A 750 W servo motor drives a robot's elbow reducer through one pair of gears in oil, and this is the gear on the motor: up to 3,780 rpm, 2.4 N m steadily and about 6 N m at peak, reversing, 500 a year. Measured from the motor's mounting face, its 14 mm shaft has a shoulder at 16 and ends at 29.5, with a 5 x 5 x 12 key sunk 3 deep and an M5 thread in the end for a washer 20 mm across; the driven wheel has module 1.5 and 80 teeth, lies at 18 to 30 with its axis 90 mm away, and the gear must go in with the motor through a 70 mm bore.

The centre distance settles the teeth: 2 x 90 / 1.5 - 80 = 40. The tip circle is then 63 mm, which passes the 70 mm bore.

The tooth force is small, 6 / 0.03 = 200 N at peak, so the length comes from the fastening. At 14 mm the gear reaches from the shaft's shoulder to 0.5 mm past its end. The washer therefore clamps the gear and not the shaft, and the teeth cover the wheel's whole face. A plain disc without a hub is enough.

What does matter is speed: the teeth run at π x 0.06 x 63 = 12 m/s. I use 16MnCr5, turned, hobbed, broached for the key, case hardened and ground, so that the pair runs quietly and keeps its small play. The bore is 14.02 mm and slides on.

The model, in FreeCAD:

```python
"""Axis 3 pinion. z = 0 is the motor's mounting face, and the shaft points to -z."""

import math
import FreeCAD as App
import Part
from FreeCAD import Vector

LEAD = 0.6  # lead-in chamfer of seats and spigots
TIGHT = 0.02  # play of the bore on the motor's shaft
O = Vector(0, 0, 0)
Z = Vector(0, 0, 1)


def polar(radius, angle, z):
    return Vector(radius * math.cos(math.radians(angle)), radius * math.sin(math.radians(angle)), z)


def section(profile):
    """The half section of a round piece, from (diameter, z) points."""
    points = [Vector(d / 2, 0, z) for d, z in profile]
    return Part.Face(Part.makePolygon(points + points[:1]))


BACKLASH = 0.005  # off each gear's tooth, so 0.01 a mesh; the flanks, ground after hardening, are cut to size by the hob here


def flank(module, teeth, backlash=BACKLASH):
    """(radius, half the tooth's angle) from the root to the tip."""
    pitch, pressure = module * teeth / 2, math.radians(20)
    base, root, top = pitch * math.cos(pressure), pitch - 1.25 * module, pitch + module
    half = (module * math.pi / 2 - backlash) / (2 * pitch) + math.tan(pressure) - pressure
    points = []
    for k in range(5):
        r = base + (top - base) * (k / 4) ** 1.5
        a = math.acos(min(base / r, 1))
        points.append((r, math.degrees(half - math.tan(a) + a)))
    return [(root, points[0][1])] + points


def spline(points):
    curve = Part.BSplineCurve()
    curve.interpolate(points)
    return curve.toShape()


def hob(blank, module, teeth, start, end):
    """Cuts the gaps into a blank of the tip diameter; a tooth stands on +x."""
    points, step = flank(module, teeth), 360 / teeth
    left = [polar(r, a, start) for r, a in points]
    right = [polar(r, step - a, start) for r, a in points]
    outer = module * (teeth + 2) / 2 + 1
    beyond = [polar(outer, a, start) for a in (points[-1][1], step - points[-1][1])]
    edges = [
        Part.makeLine(left[0], left[1]),
        spline(left[1:]),
        Part.makeLine(left[-1], beyond[0]),
        Part.makeLine(beyond[0], beyond[1]),
        Part.makeLine(beyond[1], right[-1]),
        spline(right[1:]),
        Part.makeLine(right[1], right[0]),
        Part.makeLine(right[0], left[0]),
    ]
    gap = Part.Face(Part.Wire(edges)).extrude(Vector(0, 0, end - start))
    return blank.cut([gap.rotated(O, Z, k * step) for k in range(teeth)])


# DIN 6885 A; depth of its slot in the shaft
width, height, shaft, depth = 5, 5, 14, 3
keyway_top = shaft / 2 - depth + height + 0.3

module, teeth, start, end = 1.5, 40, -30, -16
tip = module * (teeth + 2)
bore = shaft + TIGHT

outside = [(tip - 2 * LEAD, start), (tip, start + LEAD), (tip, end - LEAD), (tip - 2 * LEAD, end)]
inside = [(bore + 2 * LEAD, start), (bore, start + LEAD), (bore, end - LEAD), (bore + 2 * LEAD, end)]
blank = section(outside + inside[::-1]).revolve(O, Z, 360)

part = hob(blank, module, teeth, start, end)
keyway = Part.makeBox(keyway_top, width, end - start, Vector(0, -width / 2, start))
result = part.cut(keyway).removeSplitter()
Part.show(result)
```
